- Keeps a crossed-roller bearing in the end of a robot's wrist beam, and holds the seal in front of it.
- Datum: the bearing's front face, on its axis. Bearing 100 x 140 x 16 mm; only its outer ring, from 121 mm diameter outward, may be touched.
- The beam's flat face lies 0.2 mm behind the datum. It is round, 162 mm across, with metal from the 140 mm seat outward.
- Seal: lip seal 105 x 120 x 7 mm, running on the turning wrist.
- A wrist plate 134 mm across turns 8.5 mm in front of the datum.
- For setting zero, a 4 mm wide gauge key must bridge from a notch in that plate's rim, on the forearm side.
- The bearing sees up to 21 kN at peak.
- Coolant mist and chips. 300 a year.

Two jobs share 8.5 mm of depth: clamping the bearing and seating a 7 mm seal. A ring 7.5 mm thick does both and leaves 1 mm to the turning plate.

It is turned from 6061 tube, 162 mm outside. The seal's seat is 120 mm. For the last millimetre the bore opens to 129 mm, so the ring touches the bearing's outer ring and never the inner one. Since the beam's face lies 0.2 mm back, the ring meets the bearing before it can meet the beam. Flange sealant closes that gap to coolant.

Twelve M4 screws on a 150 mm circle, at about 6 kN each, pull with 72 kN in all, well above the 21 kN peak. Their heads are sunk 4 mm, and lie outside the 134 mm plate, clear of it. A slot 10 x 4 mm and 3 mm deep in the front face takes the gauge key.

After milling, the ring is tumbled and painted against coolant, with the seal's seat, the rear face, the screws' seats and the slot masked.

CAD program (FreeCAD, mm):

```python
"""J5 clamp ring.

The z axis is the bearing's and points into the beam. The bearing's front face lies at z = 70, and the forearm toward -x.
BEAM_FACE is the ring's own front; the beam's flat face lies at z = 70.2.
"""

import FreeCAD as App
import Part
from FreeCAD import Vector
from math import cos, radians, sin

CLEARANCE = {4: 4.5}  # ISO 273 medium
COUNTERBORE = {4: 8}
Z = Vector(0, 0, 1)


def polar(radius, angle):
    return radius * cos(radians(angle)), radius * sin(radians(angle))


def spaced(count, first=0):
    return [first + 360 * k / count for k in range(count)]


def bolted(point, d, grip, sunk):
    """The room for a screw whose head bears at the point, with its counterbore toward -z."""
    hole = Part.makeCylinder(CLEARANCE[d] / 2, grip, point)
    counterbore = Part.makeCylinder(COUNTERBORE[d] / 2, sunk, point - Z * sunk)
    return hole.fuse(counterbore)


def zero_notch(mouth, depth=3):
    """One of two notches that take a 4 gauge key across a joint when its axis stands at zero"""
    length, width = 10, 4
    r = width / 2
    x = length / 2 - r
    slot = Part.Wire([
        Part.LineSegment(Vector(-x, -r, 0), Vector(x, -r, 0)).toShape(),
        Part.Arc(Vector(x, -r, 0), Vector(x + r, 0, 0), Vector(x, r, 0)).toShape(),
        Part.LineSegment(Vector(x, r, 0), Vector(-x, r, 0)).toShape(),
        Part.Arc(Vector(-x, r, 0), Vector(-x - r, 0, 0), Vector(-x, -r, 0)).toShape(),
    ])
    return Part.Face(slot).extrude(Z * depth).translated(mouth)


BEAM_FACE = 62.5
GEAR_WELL_D = 129
J5_BEARING_Z = 70
WRIST_PLATE_D = 134
J5_SEAL = (105, 120, 7)

outer, seat, well = 162 / 2, J5_SEAL[1] / 2, GEAR_WELL_D / 2
step = J5_BEARING_Z - 1
edge = 0.3

# (radius, z) of the section, with a chamfer on each corner that stands out
section = [
    (outer - edge, BEAM_FACE),
    (outer, BEAM_FACE + edge),
    (outer, J5_BEARING_Z - edge),
    (outer - edge, J5_BEARING_Z),
    (well + edge, J5_BEARING_Z),
    (well, J5_BEARING_Z - edge),
    (well, step),
    (seat + edge, step),
    (seat, step - edge),
    (seat, BEAM_FACE + edge),
    (seat + edge, BEAM_FACE),
]
profile = Part.makePolygon([Vector(r, 0, z) for r, z in section + section[:1]])
ring = Part.Face(profile).revolve(Vector(0, 0, 0), Z, 360)

J5_CLAMP_SCREWS = [
    bolted(Vector(*polar(150 / 2, a), BEAM_FACE + 4), 4, J5_BEARING_Z - BEAM_FACE - 4, sunk=4)
    for a in spaced(12, 15)
]
J5_CLAMP_CUTS = J5_CLAMP_SCREWS + [zero_notch(Vector(-WRIST_PLATE_D / 2 - 4, 0, BEAM_FACE))]

result = ring.cut(J5_CLAMP_CUTS).removeSplitter()
Part.show(result)
```
